- Job: one side of the square wooden tray under a tabletop charcoal grill. It holds the edge of the tray's floor and keeps the grill's round foot from sliding off.
- Datum: the tray's centre, and the table top for heights.
- Floor: 7 mm thick, underside 5 mm up. Its edge lies 101.7 mm from the centre and may swell 1.8 mm further out.
- Side rails: 10 mm thick, with ends cut at 45 degrees. They meet this rail at corner points 108.5 mm out and 108.5 mm to each side.
- A 1.2 mm nail from each side rail enters the corner 15 mm up, 3 mm behind the outer face.
- Grill foot: radius 93.7 mm at 21 mm up. It needs a few millimetres of play.
- Load: 35 N down from the floor when the full grill is lifted by its tray.
- Environment: warm, with splashes of water and fat.
- Quantity: 40,000 a year.

The rail must carry a floor that moves and still close a tight corner. I mould it in cedar, 10 × 21 mm, with a groove along the inner face, and saw the ends to 45 degrees to match the side rails.

The groove is 5 mm deep, half the rail, and 7.6 mm high for the 7 mm floor. The floor edge sits 3.2 mm into it and has 1.8 mm left to swell. The lip under the groove is 5 mm thick, ample for 35 N spread along the rail. The inner face lies 98.5 mm from the centre, 4.8 mm clear of the foot, and stands 9 mm above the floor to stop it.

Each end has a 1 mm pilot hole for a nail, 3 mm in from the corner and 10 mm up. That is 5 mm below the side rail's nail, so the two cross without touching. The long edges have 0.8 mm chamfers. The wood stays bare until the corners are glued.

The model, in FreeCAD:

```python
"""Front rail."""

import FreeCAD as App
import Part
from FreeCAD import Vector

TRAY, RAIL_W, RAIL_H, RAIL_EDGE = 217, 10, 21, 0.8
FLOOR_TOP = 12
BOARD_T = 7
GROOVE_DEPTH, GROOVE_PLAY = 5, 0.6
BRAD_INSET, BRAD_Z, BRAD_PILOT = 3, 10, 1


def rail_bar():
    """Across the rail: y from its outer face inward, z from the table up."""
    groove = Part.makeBox(
        TRAY, GROOVE_DEPTH, BOARD_T + GROOVE_PLAY,
        Vector(-TRAY / 2, RAIL_W - GROOVE_DEPTH, FLOOR_TOP - BOARD_T),
    )
    bar = Part.makeBox(TRAY, RAIL_W, RAIL_H, Vector(-TRAY / 2, 0, 0))
    long_edges = [e for e in bar.Edges if e.BoundBox.XLength > TRAY / 2]
    return bar.makeChamfer(RAIL_EDGE, long_edges).cut(groove)


def brad_spots(z):
    return [(side * (TRAY / 2 - BRAD_INSET), z) for side in (-1, 1)]


# Plan of the rail, mitred at 45 degrees at both ends
plan = Part.makePolygon([
    Vector(-TRAY / 2, 0, 0),
    Vector(TRAY / 2, 0, 0),
    Vector(TRAY / 2 - RAIL_W, RAIL_W, 0),
    Vector(-TRAY / 2 + RAIL_W, RAIL_W, 0),
    Vector(-TRAY / 2, 0, 0),
])
mitred = Part.Face(plan).extrude(Vector(0, 0, RAIL_H))

brads = [
    Part.makeCylinder(BRAD_PILOT / 2, 2 * RAIL_W, Vector(x, -RAIL_W, z), Vector(0, 1, 0))
    for x, z in brad_spots(BRAD_Z)
]

result = rail_bar().common(mitred).cut(brads)
Part.show(result)
```
